- Carries two cable chains along the back of a router's gantry beam while the head runs to and fro.
- Datum: beam's middle; x to the right, y behind its rear face, z from its top.
- Beam: 24 mm corner radius; M6 threads at z = -50, from x = -700 to 1060, every 440.
- Chains: 38 mm lanes centred at y = 32 and 80. They turn level at x = -772, and their loops reach x = 1104.
- Fixed chain brackets at x = 200: M4 threads in their undersides, 16 either side of each lane's centre.
- Four cables, up to 11 mm thick, rise from below between x = 928 and 968, y = 114 and 144, and run left.
- Chains and cables weigh about 5 kg. The gantry brakes at up to 8 m/s².
- 150 a year.

The load is light and the shape long, so this is 2 mm DC01 sheet, laser-cut with every hole and bent twice.

It runs from x = -760 to 1120, 1880 in all: it starts where the chains have turned level and ends 16 past their furthest loop. The fixing flange points down. Above z = -24 the beam curves away, so an upward flange would have nothing flat to lie on. It reaches z = -65 and takes five M6 screws.

The floor is 166 deep, for both lanes and the loose cables behind them. A front-to-back slot isn't needed; one window of 80 x 46 with 8 mm corners lets the four cables up. Left bare, the edges of this window and of the floor's left end could chafe through the cables that lie over them, as the gantry shakes and brakes. So before the cables are laid, both get push-on rubber edge trim for 2 mm sheet, about 0.4 m in all. It has no steel core, so it follows the window's 8 mm corners, and it is glued on so that it can't work loose. With 2 mm of rubber on each edge, the window still leaves 76 x 42; the cables take 51 x 41 at most. The outer edge is turned up to 30 high, which keeps the cables in when the gantry brakes and stiffens the free edge.

Four 4.5 mm holes take the brackets' screws from below.

The model, in CadQuery:

```python
"""X chain tray.

The model's origin is at x = 180, y = 0, z = -23 from the beam's datum: the middle of the tray's length, on the beam's rear face, at the floor's underside.
The constants count y from the table's front edge and z from the workshop floor; there the beam's rear face is at y = 3170 and its top at z = 1375.
"""

import cadquery as cq


def pm(size, middle=0):
    return (middle - size, middle + size)


def row(count, pitch, middle=0):
    return [middle + (k - (count - 1) / 2) * pitch for k in range(count)]


def mid(span):
    return (span[0] + span[1]) / 2


def long(span):
    return span[1] - span[0]


CLEAR = {3: 3.4, 4: 4.5, 5: 5.5, 6: 6.6, 8: 9, 10: 11, 12: 13.5}
SHEET, BEND_R = 2, 2
GANTRY_Y = 3070
X_CHAIN_START = 200
BRACKET_FEET = pm(16)
BEAM = (200, 300, 12, 24)
BEAM_L = 2240
BEAM_REAR = GANTRY_Y + BEAM[0] / 2
X_TRAY_X, X_TRAY_W, X_TRAY_Z, X_TRAY_SCREW_Z = (-760, BEAM_L / 2), 165, 1352, 1325
X_TRAY_SCREW_XS = row(5, 440, mid(X_TRAY_X))
X_TRAY_SLOT = ((900, 980), (3275, 3321))
LANE_YS = (3202, 3250)

X_TRAY_DATUM = (mid(X_TRAY_X), BEAM_REAR, X_TRAY_Z)
X_CHAIN_SCREWS = [(X_CHAIN_START, y + foot) for y in LANE_YS for foot in BRACKET_FEET]

x0, y0, z0 = X_TRAY_DATUM
h = SHEET / 2
rear = X_TRAY_W + h
bottom = X_TRAY_SCREW_Z - z0 - 15
near = cq.selectors.NearestToPointSelector

tray = (
    cq.Workplane("YZ")
    .polyline([
        (0, bottom), (SHEET, bottom), (SHEET, 0), (rear, 0),
        (rear, 30), (rear - SHEET, 30), (rear - SHEET, SHEET), (0, SHEET),
    ])
    .close()
    .extrude(long(X_TRAY_X) / 2, both=True)
    .edges(near((0, SHEET, 0)) + near((0, rear - SHEET, SHEET)))
    .fillet(BEND_R)
    .edges(near((0, 0, SHEET)) + near((0, rear, 0)))
    .fillet(BEND_R + SHEET)
)

beam_holes = (
    cq.Workplane("XZ")
    .pushPoints([(x - x0, X_TRAY_SCREW_Z - z0) for x in X_TRAY_SCREW_XS])
    .circle(CLEAR[6] / 2)
    .extrude(-SHEET)
)
chain_holes = (
    cq.Workplane("XY")
    .pushPoints([(x - x0, y - y0) for x, y in X_CHAIN_SCREWS])
    .circle(CLEAR[4] / 2)
    .extrude(SHEET)
)

# for the four cables that rise from below; its edge and the floor's left end get rubber edge trim
slot = (
    cq.Workplane("XY")
    .center(mid(X_TRAY_SLOT[0]) - x0, mid(X_TRAY_SLOT[1]) - y0)
    .rect(long(X_TRAY_SLOT[0]), long(X_TRAY_SLOT[1]))
    .extrude(SHEET)
    .edges("|Z")
    .fillet(8)
)

result = tray.cut(beam_holes).cut(chain_holes).cut(slot)
```
